Design the shaft of a 3000 rpm servo motor that passes 110 N m to a coupling while 1500 N pulls sideways at the middle of its free end; 3000 a year are made. From the motor's mounting face, rearward positive, the free end runs from −60 to 0 at 32 k6 with a 10 × 8 × 45 screwed key and an M10 centre thread, a lip seal of 38 mm bore runs at 1 to 8, and ball bearings sit at 13 to 31 (40 mm bore, held both ways) and 412 to 428 (30 mm bore). Between them go two 8 mm rings and four 75 mm magnet hubs, all of 45 mm bore, from 50 to 366, clamped by an M40 × 1.5 nut, each hub on a 14 × 9 × 63 key and stepped 2.5° from the last; each hub's six equally spaced magnets are magnetised only once all the hubs are on the shaft; the rear end takes an encoder's 9.25 mm taper, 1:10, with an M5 screw, and must be graspable by a guide during assembly.

I turn the shaft from C45, mill the key seats, harden the seal land and grind the seats between centres. Diameters rise from both ends to a 55 mm collar at 43 to 50, so the hubs slide on from the rear and the front bearing from the front.

The worst section is the inner end of the drive key seat, 20.5 mm from the side load. Taken as a 27 mm round it sees 16 MPa in bending and 28 MPa in torsion, 52 MPa combined before notch effects.

The front bearing sits between a 48 mm shoulder and a circlip groove. The hub seat is 45.05 mm for a shrink fit. The key seats themselves set the 2.5° steps, and the outer two face opposite the inner two, so that the missing metal balances. Ten millimetres of ground tail behind the rear bearing give the guide something to hold.

CAD program (CadQuery, mm):

```python
"""Shaft."""

from math import dist, radians, tan
import cadquery as cq

PITCH = {3: 0.5, 4: 0.7, 5: 0.8, 8: 1.25, 10: 1.5}
TAP_DRILL = {3: 2.5, 4: 3.3, 5: 4.2, 8: 6.8, 10: 8.5}
DRILL_POINT = 118
SEAL_BORE = 38
FRONT_BEARING, FRONT_BEARING_AT = (40, 80, 18), 13  # 6208
RETAINER_AT = FRONT_BEARING_AT + FRONT_BEARING[2]
STACK_AT = 58
STACK_L = 300
HUBS = 4
SKEW = 2.5
HUB_BORE = 45
HUB_L = STACK_L / HUBS
HUB_SHRINK = 0.05  # H7/s6; hubs and rings go on at 250 C
HUB_PLACES = [(STACK_AT + k * HUB_L, side + SKEW * (k - (HUBS - 1) / 2)) for k, side in enumerate((0, 180, 180, 0))]  # station, turn
RING_T = 8
ROTOR_KEY = (14, 9, 63)
ROTOR_KEY_FLOOR = 17
ROTOR_KEY_PLACES = [(station + HUB_L / 2, turn) for station, turn in HUB_PLACES]
NUT_THREAD = 40
NUT_AT = STACK_AT + STACK_L + RING_T
REAR_BEARING, REAR_BEARING_AT = (30, 62, 16), 412  # 6206
SHAFT_D, SHAFT_OUT, SHAFT_BLEND, K_FIT = 32, 60, 1, 0.01
TAIL_L = 10  # ground pilot behind the rear bearing, for the mandrel that guides the rotor into the stator
SHAFT_END = REAR_BEARING_AT + REAR_BEARING[2] + TAIL_L
CENTRE_THREAD, CENTRE_DEPTH, CENTRE_SINK = 10, 22, 15
DRIVE_KEY, DRIVE_KEY_FLOOR, DRIVE_KEY_AT = (10, 8, 45), 11, -32  # DIN 6885 C
KEY_THREAD_DEPTH = 5.5
KEY_SEATS = [(DRIVE_KEY, DRIVE_KEY_FLOOR, DRIVE_KEY_AT, 0), *[(ROTOR_KEY, ROTOR_KEY_FLOOR, *place) for place in ROTOR_KEY_PLACES]]
SNAP_GROOVE_D = 38.5
SNAP_GROOVE_W = 1.6
COLLAR_AT = STACK_AT - RING_T
SHAFT_STEPS = {  # diameter, from, to
    "end": (SHAFT_D + K_FIT, -SHAFT_OUT, 0),
    "seal land": (SEAL_BORE, 0, 9),
    "front seat": (FRONT_BEARING[0] + K_FIT, 9, RETAINER_AT),
    "front shoulder": (48, RETAINER_AT, 43),
    "collar": (55, 43, COLLAR_AT),
    "hub seat": (HUB_BORE + HUB_SHRINK, COLLAR_AT, NUT_AT - 1),
    "thread": (NUT_THREAD, NUT_AT - 1, 379),
    "rear shoulder": (37, 379, REAR_BEARING_AT),
    "rear seat": (REAR_BEARING[0] + K_FIT, REAR_BEARING_AT, SHAFT_END),
}
SHAFT_CHAMFER, RELIEF_D, RELIEF_W = 0.8, 37.6, 3.15
PILOT_D, PILOT_TAPER, PILOT_DEPTH, PILOT_SINK, PILOT_THREAD_DEPTH = 9.25, 1 / 10, 10, 11.5, 20  # encoder taper 9.25, 1:10
PILOT_CONTOUR = [(PILOT_D / 2, SHAFT_END), ((PILOT_D - PILOT_TAPER * PILOT_DEPTH) / 2, SHAFT_END - PILOT_DEPTH)]


def turned(points):
    """A round piece from half of its section, revolved about Z."""
    return cq.Workplane("XZ").polyline(points).close().revolve(360, (0, 0), (0, 1))


def bored(contour):
    """The round piece between a bore's contour and the axis."""
    return turned([*contour, (0, contour[-1][1]), (0, contour[0][1])])


def groove(d, z, width, depth=3):
    """The ring cut by a groove with root diameter d, centred on z."""
    return cq.Workplane("XY", origin=(0, 0, z - width / 2)).circle(d / 2 + depth).circle(d / 2).extrude(width)


def drilled_depth(d, depth):
    """How deep the tap drill goes for a thread of that depth."""
    return depth + 2 * PITCH[d]


def tapped(d, depth, sink=None):
    """A blind tapped hole down from z = 0, with a 60 degree countersink if its diameter is given."""
    r, floor = TAP_DRILL[d] / 2, drilled_depth(d, depth)
    mouth = [(d / 2, 0)]
    if sink:
        mouth = [(sink / 2, 0), (d / 2, -(sink - d) / 2 / tan(radians(60 / 2)))]
    return turned([(0, 0), *mouth, (d / 2, -depth), (r, -depth), (r, -floor), (0, -floor - r / tan(radians(DRILL_POINT / 2)))])


def shaft_contour():
    """The shaft's steps from front to rear, each with a lead-in at its free edge."""
    points = []
    for d, start, end in SHAFT_STEPS.values():
        r, c = d / 2, SHAFT_CHAMFER
        points += [(r - c, start), (r, start + c)] if start < COLLAR_AT else [(r, start)]
        points += [(r, end - c), (r - c, end)] if end >= COLLAR_AT else [(r, end)]
    return points[:1] + [q for p, q in zip(points, points[1:]) if dist(p, q) > SHAFT_CHAMFER / 2]


# Blend where the shaft end meets the seal land
blend_r = SHAFT_D / 2 + SHAFT_BLEND
shaft = (
    bored(shaft_contour())
    .edges(cq.selectors.BoxSelector((-blend_r, -blend_r, -0.1), (blend_r, blend_r, 0.1), boundingbox=True))
    .fillet(SHAFT_BLEND)
)
shaft = shaft.cut(groove(SNAP_GROOVE_D, FRONT_BEARING_AT - SNAP_GROOVE_W / 2, SNAP_GROOVE_W))
shaft = shaft.cut(groove(RELIEF_D, SHAFT_STEPS["thread"][1] + RELIEF_W / 2, RELIEF_W))

# Key seats, turned from the underside
for (width, height, length), floor, station, turn in KEY_SEATS:
    seat = cq.Workplane("XZ", origin=(0, -floor, station)).slot2D(length, width, 90).extrude(height)
    shaft = shaft.cut(seat.rotate((0, 0, 0), (0, 0, 1), turn))
shaft = shaft.cut(
    tapped(3, KEY_THREAD_DEPTH).rotate((0, 0, 0), (1, 0, 0), 90).translate((0, -DRIVE_KEY_FLOOR, DRIVE_KEY_AT))
)
shaft = shaft.cut(
    tapped(CENTRE_THREAD, CENTRE_DEPTH, CENTRE_SINK).rotate((0, 0, 0), (1, 0, 0), 180).translate((0, 0, -SHAFT_OUT))
)

# Taper, thread and centre cone for the encoder
shaft = shaft.cut(bored(PILOT_CONTOUR))
shaft = shaft.cut(tapped(5, PILOT_THREAD_DEPTH, PILOT_SINK).translate((0, 0, SHAFT_END)))

result = shaft
```
